- Last figure of a pipette's volume counter. It has ten places reading 0 and 5 in turn, and must advance the next ring five times a turn.
- Datum: spindle axis, Z 0 at the ring's lower face.
- Spindle: 8 mm, with two opposite keyways 1.8 mm wide and 0.7 mm deep. It turns the ring and slides through it at every stroke.
- Hub: 10.2 mm across, fixed, reaches up to Z 2.5.
- Carry pinion: axis 9.8 mm away, module 0.7, eight teeth, tip radius 3.5 mm. All teeth reach Z 1.1, every second one Z 2.1. A carry is a quarter turn; between carries the pinion must stay locked.
- Click spring: two sprung bumps of 0.9 mm radius, at ±72° from the side opposite the pinion, reaching in to 5.5 mm from the axis when free, Z 7 to 10.6, must hold each place. Turning the knob out of one takes up to 26 N mm: about 18 for the click and 8 for the thread and return spring.
- Fixed plate above, at Z 10.7.
- Runs dry. The spindle and click spring are acetal; the hub, pinion and plate are nylon.

Three jobs are stacked along the axis of one acetal moulding, chosen because it slides dry on the nylon hub and pinion. The spindle and click spring are acetal too, and plain acetal running dry on itself squeaks and wears fast. Before the ring is made, its material must change to acetal with 20% PTFE.

At the bottom are five pairs of teeth, 1.2 mm high. Each pair moves the pinion two teeth of eight, the quarter turn wanted. Above them is a 1.1 mm locking rim, 14.9 mm across, which two long pinion teeth straddle. It has a notch over each pair of teeth and nowhere else, so the pinion can turn only during a carry. The figures get a plain band above the rim, with a height of 36° x 7.45 mm = 4.7 mm each.

At the top a 12 mm star has ten notches, 0.3 mm deep with a 3 mm radius. They are wide and shallow, so the bumps ride out either way.

Two keys, 1.6 mm wide, run in the keyways above the hub's recess. Even at the knob's full 26 N mm each carries 26 / (2 x 3.7) = 3.5 N over 7.7 mm of length.

The part in CadQuery (millimetres):

```python
"""Units ring. Reads 0 and 5 in turn, so it carries five times a turn. It runs on the end of the frame's hub."""

from math import acos, cos, pi, radians, sin, tan
import cadquery as cq

PLAY = 0.2
PLACES = 10
RING_PITCH = 6
RING_R = 7.45
FACE_W = 2.4
TICK_W = 0.4
CARRY_W, LOCK_W, RING_GAP = 1.2, 1.1, 0.1  # the counter's stack of four rings has 0.5 of end play in all; teeth and rim stay engaged with all of it in one gap
MODULE, THINNING = 0.7, 0.06
RING_GEAR = (20, -0.2, 6.1, RING_R + PLAY / 2)
HUB_D = 10.2
HUB_IN = 2.5
STAR_R = 6
STAR_W = 3.8
STAR_STEP = 0.9
CLICK_R = 3
CLICK_DEEP = 0.3
ARM_R = 6.25
ARM_T = 1.15
PLACE = 360 / PLACES
CARRY_ANGLE = 180 + PLACE / 2
RING_H, FACE_TOP = RING_PITCH - RING_GAP, CARRY_W + LOCK_W + FACE_W
GEAR_W = RING_H - FACE_TOP
KNOB_TURN = 11
BARREL_D = 8
KEY_W = 1.6
KEY_DEEP = 0.7


def tooth(teeth, shift, root, tip):
    """One 20 degree involute tooth along X; each flank is radial to the base circle, then an arc through three of its points."""
    pressure = radians(20)
    base = MODULE * teeth / 2 * cos(pressure)
    middle = (2 * base + tip) / 3

    def flank(r, side):
        roll = acos(min(base / r, 1))
        half = (pi / 2 + 2 * shift * tan(pressure) - THINNING / MODULE) / teeth + tan(pressure) - pressure - tan(roll) + roll
        return r * cos(half), side * r * sin(half)

    return (
        cq.Workplane("XY")
        .moveTo(*flank(base, 1))
        .threePointArc(flank(middle, 1), flank(tip, 1))
        .threePointArc((tip, 0), flank(tip, -1))
        .threePointArc(flank(middle, -1), flank(base, -1))
        .lineTo(*flank(root - PLAY, -1))
        .lineTo(*flank(root - PLAY, 1))
        .close()
        .extrude(CARRY_W)
    )


def toothed(gear, count, start=0):
    """A gear's root circle with so many of its teeth, evenly spaced."""
    body = cq.Workplane("XY").circle(gear[2]).extrude(CARRY_W)
    one = tooth(*gear)
    for i in range(count):
        body = body.union(one.rotate((0, 0, 0), (0, 0, 1), start + i * 360 / count))
    return body


def make_drum(carries, height):
    """The ring's body: for each carry a pair of teeth, under a notch in the locking rim."""
    gaps = cq.Workplane("XY").circle(RING_R + PLAY / 4).extrude(CARRY_W)
    for side in (1, -1):
        gaps = gaps.cut(toothed(RING_GEAR, carries, CARRY_ANGLE + side * 180 / RING_GEAR[0]))
    drum = cq.Workplane("XY").circle(RING_R).extrude(height).cut(gaps)
    notches = sorted(gaps.faces("<Z").vals(), key=lambda face: face.Area())[:carries]
    for notch in notches:
        drum = drum.cut(cq.Workplane(obj=cq.Solid.extrudeLinear(notch, cq.Vector(0, 0, CARRY_W + LOCK_W))))
    return drum


ticks = (
    cq.Workplane("XY", origin=(0, 0, FACE_TOP))
    .polarArray(RING_R, 90, 360, PLACES)
    .rect(TICK_W, TICK_W)
    .extrude(2 * GEAR_W)
)
step = cq.Workplane("XY", origin=(0, 0, RING_H)).circle(ARM_R + ARM_T / 2).extrude(STAR_STEP)

# The click's notches are wide and shallow, so that a bump rides out of them either way
star_plane = cq.Workplane("XY", origin=(0, 0, RING_H + STAR_STEP))
clicks = (
    star_plane
    .polarArray(STAR_R - CLICK_DEEP + CLICK_R, 0, 360, PLACES)
    .circle(CLICK_R)
    .extrude(STAR_W, combine=False)
)
star = star_plane.circle(STAR_R).extrude(STAR_W, combine=False).cut(clicks)

keys = (
    cq.Workplane("XY")
    .polarArray(BARREL_D / 2, 90 + KNOB_TURN, 360, 2)
    .rect(2 * KEY_DEEP - PLAY, KEY_W)
    .extrude(2 * RING_PITCH)
)
bore = cq.Workplane("XY").circle((BARREL_D + PLAY) / 2).extrude(2 * RING_PITCH).cut(keys)
hub = cq.Workplane("XY").circle((HUB_D + PLAY) / 2).extrude(HUB_IN + 2 * PLAY)

result = (
    make_drum(PLACES // 2, RING_H)
    .cut(ticks)
    .union(step)
    .union(star)
    .cut(bore)
    .cut(hub)
)
```
